A hollow ABS robot foot has to be closed underneath, with no screws in the tread. Datum: floor level at the foot's centre, z up.

- Opening: 48.6 × 44.6 mm with 3.8 mm corners, 1.2 mm deep, to be filled flush.
- Inside are two round sockets at x = ±5.75 mm, y = −3.75 mm. They run from z = 5.9 mm, where they are 6.92 mm across, to z = 9.7 mm, narrowing at 1° a side. Each sits in a collar 9 mm across.
- A 3 mm screw end comes down each socket to z = 9.2 mm.
- It must be impossible to fit the wrong way round, and must stay in when the robot is picked up.
- It carries up to 4 N of robot in use.
- 10,000 a year.

The sockets can do all the holding, so this is a plate with two posts. It is 48.4 × 44.4 mm, 0.1 mm clear all round, and 1.2 mm thick to lie flush. It is moulded in ABS like the foot, the tread against a flat mould half.

The posts reach z = 9.4 mm and grip over 3.2 mm, below a 0.3 mm lead-in chamfer. They follow the sockets' 1° taper, which locks itself, and are nominally 0.1 mm larger on diameter. With posts and sockets each held to ±0.045 mm, the fit stays between 0.01 and 0.19 mm tight. They are hollow, 4.7 mm at the top, which clears the screw ends and avoids solid lumps. Their walls are still 1.4 mm thick at the root, more than the plate itself, so faint sink rings are to be expected on the tread. These are shallow hollows, and the foot stands as flat with them.

The sockets lie off centre, so a plate turned round lands its posts on the collars and stays out. One corner is cut back flat by 0.8 mm for the gate, whose stub then stays clear of the opening's edge.

The model, in FreeCAD:

```python
"""Sole. Plate that closes the foot, pressed in by two posts. Turned round, it lands on the collars and does not go in."""

import FreeCAD as App
import Part
from FreeCAD import Vector
from math import radians, tan

PITCH = 11.5
NUT_H = 2.4
HOLD_H = 19.5
PLAY = 0.3
FOOT_W, FOOT_L, FOOT_H, FOOT_R = 51, 47, 13.5, 5
FOOT_TOP_L = 27
FOOT_WALL = 1.4
SOLE_T = 1.2
SOLE_INSET = 1.2
SOLE_TAPER = 2
POST_D = 6.9
POST_BORE = 4.7
POST_SLOPE = tan(radians(1))  # a taper that locks itself
GATE_FLAT, GATE_TURN = 0.8, 45  # off one corner of the sole, so that the gate's vestige stays clear of the foot's rebate
FOOT_AHEAD = (FOOT_TOP_L - HOLD_H) / 2  # the sockets lie this far from the foot's centre, toward -y
Z = Vector(0, 0, 1)


def row(count, pitch):
    return [(k - (count - 1) / 2) * pitch for k in range(count)]


BOLTS = row(2, PITCH)
FOOT_BOLTS = [(x, -FOOT_AHEAD) for x in BOLTS]
FOOT_CEILING = FOOT_H - FOOT_WALL
SOLE_W, SOLE_L, SOLE_R = FOOT_W - 2 * SOLE_INSET - 0.2, FOOT_L - 2 * SOLE_INSET - 0.2, FOOT_R - SOLE_INSET - 0.1
POST_TOP = FOOT_CEILING - NUT_H - PLAY
SOLE_GATE = App.Placement(Vector(SOLE_W / 2 - SOLE_R, SOLE_L / 2 - SOLE_R, 0), App.Rotation(Z, GATE_TURN)) * App.Placement(
    Vector(SOLE_R - GATE_FLAT, 0, 0), App.Rotation()
)  # the flat's middle, x outward


def outline(radius, z):
    """Rounded rectangle at height z, its corners always round the same centres."""
    x, y = SOLE_W / 2 - SOLE_R, SOLE_L / 2 - SOLE_R
    centres = [Vector(x, y, z), Vector(-x, y, z), Vector(-x, -y, z), Vector(x, -y, z)]
    arcs = [Part.makeCircle(radius, c, Z, 90 * k, 90 * (k + 1)) for k, c in enumerate(centres)]
    edges = []
    for k, arc in enumerate(arcs):
        following = arcs[(k + 1) % 4]
        edges += [arc, Part.makeLine(arc.Vertexes[-1].Point, following.Vertexes[0].Point)]
    return Part.Wire(edges)


height = POST_TOP - SOLE_T

# a piece of its own, so that the foot has even walls
sole = Part.makeLoft([outline(SOLE_R, 0), outline(SOLE_R - SOLE_T * tan(radians(SOLE_TAPER)), SOLE_T)], True, True)

# the gate's flat leans inward like the other sides
gate = Part.makeBox(SOLE_R, 2 * SOLE_R, SOLE_T + 2, Vector(0, -SOLE_R, -1))
lean = App.Placement(Vector(0, 0, 0), App.Rotation(Vector(0, 1, 0), -SOLE_TAPER))
sole = sole.cut(gate.transformed((SOLE_GATE * lean).toMatrix()))

posts = []
for x, y in FOOT_BOLTS:
    base = Vector(x, y, SOLE_T)
    post = Part.makeCone(POST_D / 2 + height * POST_SLOPE, POST_D / 2, height, base)
    post = post.makeChamfer(0.3, [e for e in post.Edges if abs(e.CenterOfMass.z - POST_TOP) < 0.01])
    posts.append(post.cut(Part.makeCone(POST_BORE / 2 - height * POST_SLOPE, POST_BORE / 2, height, base)))
sole = sole.multiFuse(posts).removeSplitter()

# the feet of the posts, outside and in the bores
feet = [
    e
    for e in sole.Edges
    if abs(e.CenterOfMass.z - SOLE_T) < 0.01 and abs(e.CenterOfMass.x) < PITCH and abs(e.CenterOfMass.y) < PITCH
]
sole = sole.makeFillet(0.5, feet)

result = sole
Part.show(result)
```
